Sheets of this shape are stacked 13.3 mm high as the core of a motor stator, and 114,000 are needed a year. The core slides into a 104 mm H8 housing bore with a key 3 mm wide that stands in 0.4 mm, and a magnet rotor of 73 mm diameter turns inside it with a gap of 0.5 mm. It carries 18 coils at 20°, one round each tooth, whose wire lies 38.7 to 47 mm from the axis on a lining about 1 mm thick beside the tooth and 1.2 mm behind the wire; a winding needle 2 mm wide enters from the bore, and the magnets send 0.10 mWb through each tooth at up to 317 Hz.

At 317 Hz the core needs thin, low-loss sheet, so I use M270-35A, 0.35 mm thick. The volume pays for a progressive die, and bonding varnish on the strip joins the stack.

The teeth are 5.0 mm wide: 0.10 mWb / (5.0 × 13.3 mm²) is 1.5 T. The slot floor lies at 48.3 mm radius, just behind wire and lining. That leaves a yoke of 3.7 mm, which carries half a tooth's flux at about 1.0 T.

The bore is 74 mm. Shoes 9.4 mm wide gather the flux and leave 3.5 mm between them for the 2 mm needle. They thicken from 0.8 mm at the tip to 1.4 mm at the tooth.

The outside is 103.95 mm, to slide into the housing. Three grooves, 3.2 mm wide and 0.5 mm deep, clear the key and line up the sheets. Each lies behind a slot, where 3.2 mm of yoke remains, at about 1.2 T.

The part in build123d (millimetres):

```python
"""Lamination."""

from math import sqrt
from build123d import *

STATOR_D = 104.0            # 0/-0.1, for an H8 housing bore
CORE_PLAY = 0.05            # the core is punched in the middle of that tolerance
BORE_D = 74.0
TEETH = 18
SHEET = 0.35
SHOE_W = 9.4
SHOE_TIP = 0.8              # thickness of a shoe at the slot opening
SHOE_ROOT = 1.3             # from the bore's radius to its back at the tooth, where it is 1.4 thick
TOOTH_W = 5.0               # about 1.7 T at rated load
YOKE = 3.7                  # behind a slot
SLOT_CORNER_R, PUNCH_CORNER_R = 0.5, 0.2
GROOVES = 3                 # they clock the stack, and the stator in its housing
GROOVE_W, GROOVE_DEEP = 3.2, 0.5
GROOVE_AT = 30              # behind a slot
CORE_D = STATOR_D - CORE_PLAY
STATOR_R, BORE_R = CORE_D / 2, BORE_D / 2
SLOT_FLOOR_R = STATOR_D / 2 - YOKE
TOOTH_PITCH = 360 // TEETH


def on_circle(r, y):
    """The point of a circle about the axis that lies y beside the x axis."""
    return Vector(sqrt(r * r - y * y), y)


def across_slot(point):
    """The same point on the next tooth's side of the slot."""
    return Vector(point.X, -point.Y).rotate(Axis.Z, TOOTH_PITCH)


def slot_side():
    """One side of a slot, from the bore to the yoke: shoe's face, shoe's tip, shoe's root, tooth's foot."""
    face = on_circle(BORE_R, SHOE_W / 2)
    return [face, face + Vector(SHOE_TIP, 0), Vector(BORE_R + SHOE_ROOT, TOOTH_W / 2), on_circle(SLOT_FLOOR_R, TOOTH_W / 2)]


face, tip, root, foot = slot_side()
mouth = face - Vector(SHOE_ROOT, 0)
with BuildSketch() as slot:
    with BuildLine():
        Polyline(foot, root, tip, mouth, *[across_slot(p) for p in (mouth, tip, root, foot)])
        RadiusArc(across_slot(foot), foot, SLOT_FLOOR_R)
    make_face()
    fillet(slot.vertices().sort_by_distance((0, 0, 0))[4:], SLOT_CORNER_R)
    fillet(slot.vertices().sort_by_distance((0, 0, 0))[2:4], PUNCH_CORNER_R)
with BuildPart() as lamination:
    with BuildSketch():
        Circle(STATOR_R)
        Circle(BORE_R, mode=Mode.SUBTRACT)
        with PolarLocations(0, TEETH):
            add(slot.sketch, mode=Mode.SUBTRACT)
        with PolarLocations(STATOR_R, GROOVES, GROOVE_AT):
            RectangleRounded(2 * GROOVE_DEEP, GROOVE_W, PUNCH_CORNER_R, mode=Mode.SUBTRACT)
    extrude(amount=SHEET)

result = lamination.part
```
